Two straight bores of 12.1 mm in a fluorescence reader hold loose stacks of lenses, filters and a pinhole, all 12 mm in diameter. The stacks need clear gaps of 7, 21 and 7 mm in the detector's bore, and 7 and 14 mm in the lamp's. Each lens has a flat rim from radius 4.9 outward, with a dome inside it that stands 1.25 mm proud. A soft O-ring presses the detector's stack lightly together. Stray light must not reach the detector. At 400 readers a year, design whatever keeps these gaps.

All five gaps are multiples of 7 mm, so one ring 7 mm long does everything: eight in each reader, 3,200 a year, and nothing to mix up at assembly.

The outside is 12 mm, which leaves 0.1 mm in the bore. The inside is 10 mm: its 5 mm radius just clears the lens dome at 4.9, and the 1 mm wall stands fully on the flat rim. Light pressure from an O-ring is no load for that wall.

I turn it from black acetal rod, outside, bore and both faces. Tube as extruded strays by more than the 0.1 mm that the outside has to spare, and might not go into the bore or clear the dome. Length and squareness matter most, and turning gives all of these without a mould. Black acetal absorbs stray light and doesn't scratch the glass. The ring is plain, so it can go in either way round.

The model, in FreeCAD:

```python
"""Lens spacer."""

import FreeCAD as App
import Part
from FreeCAD import Vector

OPTIC_D = 12
SPACER_L = 7

outer = Part.makeCylinder(OPTIC_D / 2, SPACER_L)
bore = Part.makeCylinder(OPTIC_D / 2 - 1, SPACER_L)
spacer = outer.cut(bore)

result = spacer
Part.show(result)
```
